A fingertip-sized robot body has two end plates. This is the rear one, which takes the thrust of four screws.

Datum: centre of its inner face; depths run rearward.
- Screws at 2 mm each side, 1.9 mm up and down. Shoulders bear at depth 0 and sleeves at 3.13, each bonded on its screw against a 0.03 mm feeler; the 1.07 mm journals run between. Thrust up to 23 N each, both ways.
- Jewels for each screw: 1.81 x 0.8 mm at the inner face, 1.81 x 0.5 mm at the back.
- Guide rods, 1.27 mm, at 2 mm each side and mid-height, reaching depth 2.7. Each has an outward V notch, 0.3 mm deep, at 1.7. They must be held tight yet release.
- Sheet covers rest on the plate's top and bottom edges to depth 0.4, on an outline 7.6 x 7.4 mm with 1.8 mm corners.
- A light tube with a 2.52 mm spigot, 1.55 mm long, is pressed into the back 3.5 mm low, its outer end sloping down 15°. The beam passes on inward.
- Greased, indoors, 5 yearly.

The seats of four screws and two rods must agree with each other, so the plate is milled from stainless 303, which cuts cleanly. The rod and inner jewel seats are made from the inner face in one set-up.

It is 3.1 mm thick. The feeler, not this thickness, sets the 0.03 mm of end play between shoulder and sleeve. The first 0.5 mm is a ledge for the covers. Behind it a flange, 8.2 x 9.2 mm, backs their edges. It reaches 1.2 mm further down than up, because the light tube's 2.5 mm seat would otherwise break through the lower edge. A 0.8 mm port carries the beam on.

The outer jewels' seats are 0.04 mm oversize for bonding. The inner ones are pressed, with 0.01 mm of interference, and set the line.

The rods stand on the floors of blind seats, 2.7 mm deep. An M1.6 cone-point screw from each side, at depth 1.8, bears on the notch's rear flank and draws the rod home. Between rod and jewel seats 1.9 − 0.65 − 0.9 = 0.35 mm of steel remains, and 0.25 mm at the lead-ins, a wall that needs a light cut.

CAD program (build123d, mm):

```python
"""Rear plate. Its inner face is x = 0."""

import math
from build123d import *

BELOW = (Align.CENTER, Align.CENTER, Align.MAX)
SIDES = (1, -1)
BOND = 0.05
COLUMN = 2  # screws and guide rods, each side of the middle
LEVEL = 1.9  # screws, above and below the guide rods
PLATE_R = 1.8
PLATE_W, PLATE_H = 2 * (COLUMN + PLATE_R), 2 * (LEVEL + PLATE_R)
LEDGE_T = 0.5
FLANGE_T = 2.6
REAR_T = LEDGE_T + FLANGE_T
FLANGE_RIM, FLANGE_DROP = 0.3, 1.2
GUIDE_HOLE = 1.3
ROD_DEEP = 2.7
ROD_SCREW = 1.6
ROD_SCREW_X = LEDGE_T + FLANGE_T / 2
ROD_SCREW_TAP = 1.8
TAP_DRILL, TAP_ROOM, DRILL_POINT = 1.25, 0.55, 118  # M1.6: its core, and how far that goes beyond the thread; it leaves the seat's far wall whole
TAIL_HOLE = 1.3
MOUTH = 0.05
TAIL_JEWEL = (1.1, 1.8, 0.8)  # bore, nominal outside and thickness; both kinds of jewel measure 0.01 more across
THRUST_JEWEL = (1.2, 1.8, 0.5)
THRUST_SEAT = THRUST_JEWEL[1] + BOND, THRUST_JEWEL[2]  # this jewel clears the journal, so it is bonded and needn't lie in line
CHAINS = [(1, 1), (1, -1), (-1, 1), (-1, -1)]  # side and level of each screw
OPTIC_Z, OPTIC_TILT, OPTIC_SEAT, OPTIC_SPIGOT, BEAM_PORT = -3.5, 15, 2.5, 1.55, 0.8  # the optics tube's axis at the rear plate's back; its seat
LEAD_IN = 0.8


def facing(point, normal):
    """A place whose z points along normal."""
    return Location(Plane(point, z_dir=normal))


def bore(d, depth, lead=LEAD_IN):
    """Down from z = 0, with its lead-in."""
    with BuildPart(mode=Mode.PRIVATE) as tool:
        Cylinder(d / 2, depth, align=BELOW)
        Cone(d / 2, d / 2 + lead, lead, align=BELOW)
    return tool.part


def drilled(d, depth):
    """Down from z = 0, with the drill's point."""
    with BuildPart(mode=Mode.PRIVATE) as tool:
        Cylinder(d / 2, depth, align=BELOW)
        with Locations((0, 0, -depth)):
            Cone(0, d / 2, d / 2 / math.tan(math.radians(DRILL_POINT / 2)), align=BELOW)
    return tool.part


OPTIC_AXIS = Pos(-REAR_T, 0, OPTIC_Z) * Rot(0, -90 - OPTIC_TILT, 0)  # z points out along the light tube


def screw_ends(x, normal):
    return [facing((x, side * COLUMN, level * LEVEL), (normal, 0, 0)) for side, level in CHAINS]


def rod_ends(x, normal):
    """Their x points outward."""
    return [Location(Plane((x, side * COLUMN, 0), (0, side, 0), (normal, 0, 0))) for side in SIDES]


with BuildPart() as plate:
    with BuildSketch(Plane.YZ):
        RectangleRounded(PLATE_W, PLATE_H, PLATE_R)
    extrude(amount=-LEDGE_T)
    with BuildSketch(Plane.YZ.offset(-LEDGE_T)), Locations((0, -FLANGE_DROP / 2)):
        RectangleRounded(PLATE_W + 2 * FLANGE_RIM, PLATE_H + 2 * FLANGE_RIM + FLANGE_DROP, PLATE_R + FLANGE_RIM)
    extrude(amount=-FLANGE_T)
    with Locations(*screw_ends(0, 1)):
        Hole(TAIL_HOLE / 2, REAR_T)
        add(bore(*TAIL_JEWEL[1:], MOUTH), mode=Mode.SUBTRACT)
    with Locations(*screw_ends(-REAR_T, -1)):
        add(bore(*THRUST_SEAT, MOUTH), mode=Mode.SUBTRACT)
    with Locations(*rod_ends(0, 1)):
        add(bore(GUIDE_HOLE, ROD_DEEP, MOUTH), mode=Mode.SUBTRACT)
    with Locations(*[facing((-ROD_SCREW_X, side * (PLATE_W / 2 + FLANGE_RIM), 0), (0, side, 0)) for side in SIDES]):
        Cylinder(ROD_SCREW / 2, ROD_SCREW_TAP, align=BELOW, mode=Mode.SUBTRACT)  # tapped
        add(drilled(TAP_DRILL, ROD_SCREW_TAP + TAP_ROOM), mode=Mode.SUBTRACT)
    with Locations(OPTIC_AXIS):
        Cylinder(OPTIC_SEAT / 2, 2 * OPTIC_SPIGOT, mode=Mode.SUBTRACT)
        Cylinder(BEAM_PORT / 2, 2 * REAR_T, align=BELOW, mode=Mode.SUBTRACT)

result = plate.part
```
